Six of these, side by side, make the 480 mm wide work table of a desktop router. With 400 machines a year, that is 2,400 pieces.

Requirements:
- Each rests on two end plates, 18 wide, whose outer faces are 760 apart. M4 threads in the plates lie 9 from those faces and 20 either side of the plank's middle.
- Neighbouring planks lie at a pitch of 80.
- Users clamp work with M6 T-nuts to DIN 508 and T-bolts to DIN 787, for 8 mm slots, on lines every 40 across the whole table.
- Moving screw heads pass 3 below the resting face, so no prop is possible and nothing may hang down.
- The spindle's nut comes down to 20 above the resting face.
- Load: 33 N spread on each plank, and now and then 100 N at mid-length.

One constant section at 2,400 pieces a year justifies an extrusion die. The plank is 6063-T6, sawn to 760, drilled in a jig and anodised.

It is 79.5 wide for a pitch of 80, and the gap takes up the extrusion's scatter. Two T-slots lie 20 either side of the middle: an 8 mm mouth, a 4.5 lip and a chamber of 15 x 9. The fixing screws stand on the 2.5 mm slot floor, where T-bolts pass over their heads.

The height is 16, under the 20 that the spindle leaves. A middle void, open below through a 9 mm mouth, and edge slots take out metal mostly near mid-height, where it adds little stiffness. About 19,000 mm⁴ remains. A load of 100 N at mid-length then bends the plank by 100 x 742³ / (48 x 69,000 x 19,000) = 0.65 mm if the ends are free to turn. That is clear of the screw heads 3 mm below, but fine work needs a surfaced spoil board, and light cuts too: surfacing levels the table at rest, yet each 10 N at mid-length still bends a plank by up to 0.065 mm.

CAD program (CadQuery, mm):

```python
"""Bed plank."""

import cadquery as cq

CLEARANCE = {3: 3.4, 4: 4.5, 5: 5.5, 6: 6.6, 8: 9}


def row(count, pitch):
    return [(k - (count - 1) / 2) * pitch for k in range(count)]


BED_L = 760
PLANK_PITCH = 80
PLANK_GAP = 0.5
PLANK_H = 16
PLANK_W = PLANK_PITCH - PLANK_GAP
SLOT_PITCH, SLOT_MOUTH, SLOT_W, SLOT_LIP, SLOT_FLOOR = 40, 8, 15, 4.5, 2.5  # 8 mm T-slot for M6 T-nuts, DIN 508, and T-bolts, DIN 787, which pass over the bed screws
VOID_W, VOID_MOUTH, VOID_WALL = 18, 9, 3  # the slot that opens downward
EDGE_MOUTH, EDGE_LIP, EDGE_DEEP, PLANK_R = 5.5, 2.5, 7.5, 0.5  # the slots in the edges
PLATE_T = 18


def plank_section():
    slot_h = PLANK_H - SLOT_FLOOR - SLOT_LIP
    return (
        cq.Sketch()
        .push([(0, PLANK_H / 2)])
        .rect(PLANK_W, PLANK_H)
        .push([(y, SLOT_FLOOR + slot_h / 2) for y in row(2, SLOT_PITCH)])
        .rect(SLOT_W, slot_h, mode="s")
        .push([(y, SLOT_FLOOR + PLANK_H / 2) for y in row(2, SLOT_PITCH)])
        .rect(SLOT_MOUTH, PLANK_H, mode="s")
        .push([(0, PLANK_H / 2)])
        .rect(VOID_W, PLANK_H - 2 * VOID_WALL, mode="s")
        .push([(0, 0)])
        .rect(VOID_MOUTH, PLANK_H, mode="s")
        .push([(y, PLANK_H / 2) for y in row(2, PLANK_W)])
        .rect(2 * EDGE_DEEP, EDGE_MOUTH, mode="s")
        .push([(y, PLANK_H / 2) for y in row(2, PLANK_W - EDGE_LIP - EDGE_DEEP)])
        .rect(EDGE_DEEP - EDGE_LIP, PLANK_H - 2 * VOID_WALL, mode="s")
        .reset()
        .clean()
        .vertices()
        .fillet(PLANK_R)
        .reset()
    )


plank = cq.Workplane("YZ").placeSketch(plank_section()).extrude(BED_L)

result = (
    plank.copyWorkplane(cq.Workplane("XY", origin=(BED_L / 2, 0, SLOT_FLOOR)))
    .rarray(BED_L - PLATE_T, SLOT_PITCH, 2, 2)
    .hole(CLEARANCE[4], SLOT_FLOOR)
)
```
